A model aircraft's upper wing skin is made of two 0.6 mm plywood sheets that meet edge to edge. This part backs the inner length of that joint, so that the two can be glued to something. Offsets count from the aircraft's centreline.

- Run: straight, on the underside of the skins, between a root piece that ends at offset 34 and a boom mounting that begins at 395. The skins are glued to both. The joint sweeps aft by 2.4°.
- Joint: a 0.2 mm gap runs along the middle.
- Ribs at 70, 99, 212 and 359 can be notched for it.
- Load: it keeps the two edges level under 330 Pa of air load, over at most 145 mm between ribs.
- It stays inside the closed, dry wing.
- Each aircraft has one on either side, which makes 80 a year.

A straight backing strip needs no shaping, so I saw it from spruce, which is light, stiff along the grain and glues well to plywood.

The strip is 8 mm wide. With the gap in the middle, each skin gets 3.9 mm of glued land. It is 3 mm deep, five times the skin, so it holds both edges level between the ribs yet takes only a shallow notch from each rib.

The clear run is 361 mm. I cut the strip to 359, so it drops in between the root piece and the boom mounting without trimming. The missing millimetre or two at the ends does not matter, as the skins are glued to both end pieces too.

The section is a plain rectangle and both ends are square, so the same strip serves either wing.

The model, in CadQuery:

```python
"""Inner stringer."""

import cadquery as cq

ROOT_RIB_X, TIP_RIB_X = 34, 1372
STRINGER_W, STRINGER_H = 8, 3
BOOM_X = 413
SADDLE_W = 36
SADDLE_X = (BOOM_X - SADDLE_W / 2, BOOM_X + SADDLE_W / 2)
STRINGERS = ((ROOT_RIB_X + 0.3, SADDLE_X[0] - 0.3), (SADDLE_X[1] + 0.3, TIP_RIB_X - 0.3))


def stringer_length(start, end):
    return round(end - start)


def stringer(start, end):
    """Backs the joint between the front and the rear skins. X runs along the strip from its own middle, not from the aircraft's centreline; the glued face is the top, on Z = 0"""
    return (
        cq.Workplane("XY")
        .rect(stringer_length(start, end) - 1, STRINGER_W)
        .extrude(-STRINGER_H)
    )


result = stringer(*STRINGERS[0])
```
